- Horizontal partition in a CO2 incubator's cabinet. Above it is the insulated room round the chamber, below it a space for cables.
- Datum: x from the middle, y back from the front face, z up from the bench. Upper face at z 104.
- Side panels: inner faces at x ±384. The right one has a service opening at y 116 to 504, z 47 to 87.
- Front frame: back face at y 1.5, screws at x ±300, z 88. Its side returns reach back to y 35, with inner faces at x ±382.5 and an inside bend radius of 1.5 mm.
- Behind the frame, a door switch at x 300 reaches up to z 73.
- Bulkhead: front face at y 564.
- An insulating panel, 716 × 499 × 25 mm, is stuck on top.
- Load: that panel only. The chamber hangs on the frame and the bulkhead.
- Indoor air, out of the users' reach; 3,000 a year.

Since the deck bears only a foam panel, its folds are there for joining. It is 1 mm galvanised steel, laser-cut and folded down at the front and both sides, spot-welded to the side panels and powder-coated with them.

The side folds are 14.5 mm high and end at z 89.5, 2.5 mm above the service opening. Folds of 20 mm would hang 3 mm into it. They begin at y 40, behind the frame's returns. Ahead of that the sheet is 764 mm wide and passes between the returns with 0.5 mm a side. The front fold and its bend are cut back to 760 mm. The frame's bends begin at x ±381, so the ends of a 764 mm fold would cut 0.3 mm into them and hold it 0.4 mm off the frame. At 760 mm it clears them by 1 mm a side and lies flat.

The front fold must be deeper, because the frame's screws sit at z 88, below the side folds' edge. It is 25.5 mm high, which leaves 9.5 mm of sheet under the screws and 5 mm above the door switch. Its two 3.2 mm holes take 4.2 mm tapping screws.

The rear edge is left flat and ends at the bulkhead.

The part in build123d (millimetres):

```python
"""Deck."""

from build123d import *

W = 770
T = 1
FRAME_T = 1.5
IN = W / 2 - T
PILOT = 3.2
DECK_Z = 104
BAY_Y = 565
FOAM_Y = 40
DECK_SCREWS = [(-300, 88), (300, 88)]
FOLD_X = 380   # ends of the front fold: the frame's inside bends begin at 381
CUT = Mode.SUBTRACT


def front(y):
    return Plane.XZ.offset(-y)


def side(x):
    return Plane.YZ.offset(x)


def rods(plane, d, depth, at=((0, 0),), taper=0, mode=Mode.ADD):
    """Circles, extruded from the plane."""
    with BuildSketch(plane) as sketch, Locations(*at):
        Circle(d / 2)
    extrude(sketch.sketch, depth, taper=taper, mode=mode)


def holes(plane, d, at=((0, 0),), reach=4):
    rods(plane.offset(-reach), d, 2 * reach, at, mode=CUT)


def bent(plane, line, width, t=T, r=None):
    """Sheet folded along its middle line, with an inside radius of one thickness unless r is given."""
    line = [Vector(p) for p in line]
    normals = [Vector(0, 0, 1).cross(b - a).normalized() for a, b in zip(line, line[1:])]
    corners = list(zip(line, normals[:1] + normals, normals + normals[-1:]))
    left, right = ([p + (a + b) * way * t / 2 / (1 + a.dot(b)) for p, a, b in corners] for way in (1, -1))
    with BuildSketch(plane) as section:
        Polygon(*left, *right[::-1], align=None)
        for (_, a, b), *pair in list(zip(corners, left, right))[1:-1]:
            for corner, radius in zip(pair if a.cross(b).Z > 0 else pair[::-1], (r or t, (r or t) + t)):
                fillet(section.vertices().sort_by_distance(corner)[0], radius)
    extrude(section.sketch, width, dir=plane.z_dir)


x, z = IN - T / 2, DECK_Z - T / 2
with BuildPart() as deck:
    bent(front(BAY_Y - T), [(-x, z - 14), (-x, z), (x, z), (x, z - 14)], BAY_Y - T - FOAM_Y)
    bent(side(2 * T - IN), [(FRAME_T + T / 2, z - 25), (FRAME_T + T / 2, z), (BAY_Y - T, z)], 2 * IN - 4 * T)
    holes(front(FRAME_T), PILOT, DECK_SCREWS)
    with Locations(*((s * (FOLD_X + 5), 0, DECK_Z) for s in (-1, 1))):   # notches to y 5, just behind the bend
        Box(10, 10, 60, mode=CUT)

result = deck.part
```
